One screwed piece, 200 a year, must first squeeze the O-ring round a sputter gun's 19.05 mm shaft and then, turned further to 3 N m, lock the shaft against 57 N of weight and air. Everything is measured from the rear end of the feedthrough's bolt, which has a 25.4 mm 1-14 UNS thread: a thrust ring, 23.2 mm across, fills 0 to 5 mm once it has landed on the bolt, and a slit brass grip ring of the same diameter follows to 10 mm, its rear tapering at 30° to the axis down to 20.6 mm. The piece works in air, between a mounting nut that may reach to 17.5 mm ahead of the bolt's end and a 40 mm shaft collar that rests against its rear face and needs it to end within 19 mm behind.

Sealing and locking come from one movement. The thread pushes grip ring and thrust ring forward until the thrust ring lands on the bolt, and from then on a cone inside the cap closes the grip ring on the shaft.

At 3 N m the thread pushes with 3 / (0.2 × 0.0254) = 590 N. The cone has the grip ring's own 30° and runs from 23.5 to 19.3 mm in diameter. The hold is estimated at 140 N, still to be tested, against the 57 N asked.

The cap is turned from 304, 32 mm across and 23 mm long, which leaves 3.3 mm of wall outside the thread. The thread is 15 mm deep. The bolt fills 11 mm of it, and the other 4 mm lets the cap tighten without running out of thread. A 23.5 mm bore behind it keeps both rings centred with 0.15 mm all round. The rear hole, 19.3 mm, clears the shaft, and the flat face round it is the collar's stop.

A smooth outside gives too little grip: 3 N m asks 3 / 0.016 = 188 N at the rim. The cap therefore gets a 1 mm diamond knurl over the 22 mm between its bevels, pressed on the lathe before the cap is bored. A strap wrench on the knurl gives the full 3 N m where the hand falls short.

The part in FreeCAD (millimetres):

```python
"""Cap. Its front face is at z = 0 and z runs to the rear, so the bolt's rear end is at z = 11.

Names that end in _X are places along the gun, counted from its tilt pivot. The 1 mm diamond knurl
between the bevels is pressed on the lathe and not drawn.
"""

import FreeCAD as App
import Part
from FreeCAD import Vector
from math import radians, tan

BLOCK_T = 12
BLOCK_X = 26
BEAD_ROOM = 1.5
BOLT_D = 25.4
BOLT_CORE = 23.5
BODY_L = 51.5
BODY_BORE = 19.3
CAP_X, CAP_D, CAP_L = 80, 32, 23
CAP_THREAD_L = 15
THRUST_L = 5
GRIP_L = 5
GRIP_TIP = 20.6
GRIP_ANGLE = 30
ARM_L = BLOCK_X + BLOCK_T
BODY_X = ARM_L + BEAD_ROOM
THRUST_X = BODY_X + BODY_L
GRIP_X = THRUST_X + THRUST_L
GRIP_SLOPE = 2 * tan(radians(GRIP_ANGLE))

start, end = [GRIP_X + GRIP_L - CAP_X - (d - GRIP_TIP) / GRIP_SLOPE for d in (BOLT_CORE, BODY_BORE)]
bevel = 0.5

# Half section as (diameter, z), up the bore and down the outside
section = [
    (BOLT_D, 0),
    (BOLT_D, CAP_THREAD_L),
    (BOLT_CORE, CAP_THREAD_L),
    (BOLT_CORE, start),
    (BODY_BORE, end),  # closes the grip ring
    (BODY_BORE, CAP_L),
    (CAP_D - 2 * bevel, CAP_L),
    (CAP_D, CAP_L - bevel),
    (CAP_D, bevel),
    (CAP_D - 2 * bevel, 0),
]
points = [Vector(d / 2, 0, z) for d, z in section]
profile = Part.Face(Part.makePolygon(points + points[:1]))

result = profile.revolve(Vector(0, 0, 0), Vector(0, 0, 1), 360)
Part.show(result)
```
